Inside a dry instrument tube, an electronics tray is fixed at its aft end only, and its front end must be kept central while tray and tube slide together. The tube's bore is 101.6 mm; the tray's end has two upright ears, 1.5 mm thick, with 3.4 mm holes 45.5 mm either side of the tube axis for 2.9 x 9.5 mm tapping screws, and the next part in the tube stands 10 mm beyond the ears. Leads pass through up to 34 mm from the axis, the front end carries about 2.5 N, and 40 pieces are needed a year.

The tray needs a guide that follows the bore all round, yet leaves the middle open. A flat ring does this.

Its outside is 100.8 mm, 0.4 mm clear of the bore on each side, with small chamfers so that it enters without catching. The 78 mm opening leaves 5 mm round the outermost lead. The ring is 8 mm thick: a 9.5 mm screw passes the 1.5 mm ear and uses that whole depth, and 2 mm stays free in front.

Two 2.5 mm pilot holes let the screws cut their own threads, with 3.65 mm of material outside them.

The load is only 2.5 N in dry air, so PETG is strong enough. It is printed lying flat, which makes the ring round in the printer's plane and needs no supports.

The model, in build123d:

```python
"""Tray ring. Carries the front of the tray in the tube."""

from build123d import *

LARGE = dict(od=114.3, id=101.6, seal=104, bore=84, length=300, bolt_r=54, bolts=6, face_r=46, tray_r=45.5, lock=7.2)
LEAD_IN = 0.5
RING_D, RING_BORE, RING_T = 100.8, 78, 8
TAPPING_PILOT = 2.5
UP = Vector(0, 0, 1)
SIDES = (1, -1)
UNDER = (Align.CENTER, Align.CENTER, Align.MAX)


def facing(point, way, across=None):
    """A place whose z looks along way."""
    return Plane(origin=point, x_dir=across, z_dir=way).location


def bore(places, diameter, depth):
    with Locations(*places):
        Cylinder(diameter / 2, depth, align=UNDER, mode=Mode.SUBTRACT)


def level(points, z, way=UP):
    return [facing((x, y, z), way) for x, y in points]


with BuildPart() as part:
    Cylinder(RING_D / 2, RING_T, align=UNDER)
    chamfer(part.edges().filter_by(GeomType.CIRCLE), LEAD_IN)
    Hole(RING_BORE / 2)
    bore(level([(s * LARGE["tray_r"], 0) for s in SIDES], 0), TAPPING_PILOT, RING_T)

result = part.part
```
